Nothing yet stops a crawler's wheel from sliding along its axle. Please design the piece that does, in both directions.

The datum is the axle's end face. The axle is 15 mm across, with an M6 thread in its end. The wheel's outer web is flush with that face and starts at 30 mm diameter; inside that, the hub ends 0.2 mm lower. Six screws on a 47 mm circle hold the web to M5 threads in the hub, which start 8 mm below the datum, and they may pass through your piece. The rim leaves a dish 96 mm across, and the tyre stands 28 mm proud of the datum.

When the crawler skids round, one wheel may see 165 N along the axle, either way. It works in sewage and grit. The wheel must come off with one bolt. We make 600 a year.

A disc across the end face answers both directions. Pushed inwards, the wheel brings the disc against the axle's end; pushed outwards, it pulls on the M6 bolt in the middle. The bolt clamps the disc straight onto the axle, so its preload doesn't bend anything.

The disc is 58 mm across, which carries the heads of the six M5 screws with 1.2 mm to spare. These screws now hold disc, web and hub together, so the wheel comes off whole with the centre bolt.

At 4 mm thick, 165 N bends it only by some 1.5 × 165 / 4² ≈ 15 MPa. It needs no fit, only clearance holes of 6.6 and 5.5 mm, so laser cutting finishes it. Plain 6061-T6 stands the wet. The disc also covers the end of the hub's keyway.

The part in build123d (millimetres):

```python
"""Hub cap."""

from functools import cache
from build123d import *

CLEARANCE = {2: 2.4, 2.5: 2.9, 3: 3.4, 4: 4.5, 5: 5.5, 6: 6.6}  # ISO 273
WHEEL_BOLT = 6
WEB_T = 4
HUB_FLANGE = 58
RIM_PCD = 47
RIM_SCREWS = 6


@cache
def make_hub_cap():
    with BuildPart() as cap:
        with BuildSketch():
            Circle(HUB_FLANGE / 2)
            Circle(CLEARANCE[WHEEL_BOLT] / 2, mode=Mode.SUBTRACT)
            with PolarLocations(RIM_PCD / 2, RIM_SCREWS):
                Circle(CLEARANCE[5] / 2, mode=Mode.SUBTRACT)
        extrude(amount=WEB_T)
    return cap.part


result = make_hub_cap()
```
